- Carries a robot's arm: passes torque from the shoulder drive inside the body to the plastic yoke outside.
- Datum: the yoke's flat seat, on the shoulder axis.
- 31.5 mm toward the body is the end of the drive wheel's hub, 20 mm across. The part is clamped against it.
- A steel hexagon bar, 12 mm across flats, runs through wheel and part and ends 5 mm past the seat, in an open recess of the yoke. It must be fixed there for good; a nut on its far end does the clamping.
- Yoke: four M4 threads on a 27 mm square, and two holes of 6.1 mm, 20 mm deep, 19 mm above and below the axis. The seat is the floor of a round socket, 50.8 mm across and 11 mm deep, open toward the body.
- The body's wall, 13 to 17 mm from the seat, has a 24 mm hole.
- Peak loads: 20.6 N m of torque and 20.6 N m of bending.
- For 60 robots a year, 120 pieces.

Plastic can't take 20.6 N m from a small hexagon, so the torque is spread by a wide flange and two dowels. They stand 38 mm apart, which makes 20,600 / 38 = 540 N on each. The flange is 50 mm across and 4 mm thick; its dowel holes are 6 H7 (6.000 to 6.012 mm). A press fit in holes 0.03 mm under size is too tight in steel: a 6 m6 dowel measures 6.004 to 6.012 mm, which is 0.034 to 0.042 mm more than such a hole, and the 3 mm of rim outside it would yield. In H7 a dowel has between 0.012 mm of grip and 0.008 mm of play, so the dowels are set in retaining compound. Four 4.5 mm holes take the clamping screws.

The neck is 20 mm across. That matches the wheel's hub and leaves 2 mm all round in the body's wall. The hexagon's corners reach 14 mm, so 3 mm of wall remain. Bending of 20.6 N m gives about 31 MPa there, even without the bar's help.

All this is round, so it is turned, then drilled and broached. Mild steel lets the bar be welded in at its outer end. The hexagon is broached to 12.12 mm, so bar stock slides in as it comes. Zinc plating follows, and the dowel holes are reamed after it, so that no zinc tightens them. The dowels go in last, since the heat of welding would spoil their compound.

CAD program (OpenSCAD, mm):

```openscad
// Pitch hub.

$fn = 96;

HUB_HALF = 24.5;
HEXAGON = 12;
HUB_DOWEL = 6;  // m6; diameter
HEX_PLAY = 0.12;  // a broached hexagon takes drawn bar as it comes; the nut on the bar's far end clamps the play out
ROLL_X = 229;
PITCH_CASE_X = 118;
HUB_FLANGE = 50;
HUB_FLANGE_T = 4;
HUB_SEAT = -55;
HUB_BOLTS = 27;
HUB_NECK = 20;
HUB_DOWELS = [[0, 19], [0, -19]];
CLEAR_4 = 4.5;
eps = 0.01;

function corners(size) = [for (i = [1, -1], j = [1, -1]) [i * size[0] / 2, j * size[1] / 2]];

module disc(d, z0, z1) {
    translate([0, 0, z0])
        cylinder(d = d, h = z1 - z0);
}

module holes(d, spots, z0, z1) {
    for (spot = spots)
        translate(spot)
            disc(d, z0, z1);
}

// Revolves (diameter, z) corners about z.
module turned(profile) {
    rotate_extrude()
        polygon([for (p = profile) [p[0] / 2, p[1]]]);
}

module hexagon(flats, z0, z1) {
    translate([0, 0, z0])
        cylinder(d = flats / cos(30), h = z1 - z0, $fn = 6);
}

PITCH_HUB_L = ROLL_X + HUB_SEAT - PITCH_CASE_X - HUB_HALF;

// Its flange seats in the yoke on z = 0, and turns it by two dowels. The body lies toward -z, and the robot's up is +y
module pitch_hub() {
    difference() {
        turned(concat([[0, 0], [0, -PITCH_HUB_L]], pitch_hub_profile()));
        hexagon(HEXAGON + HEX_PLAY, -PITCH_HUB_L - eps, eps);
        holes(CLEAR_4, corners([HUB_BOLTS, HUB_BOLTS]), -HUB_FLANGE_T - eps, eps);
        holes(HUB_DOWEL, HUB_DOWELS, -HUB_FLANGE_T - eps, eps);  // H7, reamed after plating; retaining compound holds the dowels
    }
}

function pitch_hub_profile() = [
    [HUB_NECK - 1, -PITCH_HUB_L],
    [HUB_NECK, 0.5 - PITCH_HUB_L],
    [HUB_NECK, -HUB_FLANGE_T],
    [HUB_FLANGE - 1, -HUB_FLANGE_T],
    [HUB_FLANGE, 0.5 - HUB_FLANGE_T],
    [HUB_FLANGE, 0]
];

pitch_hub();
```
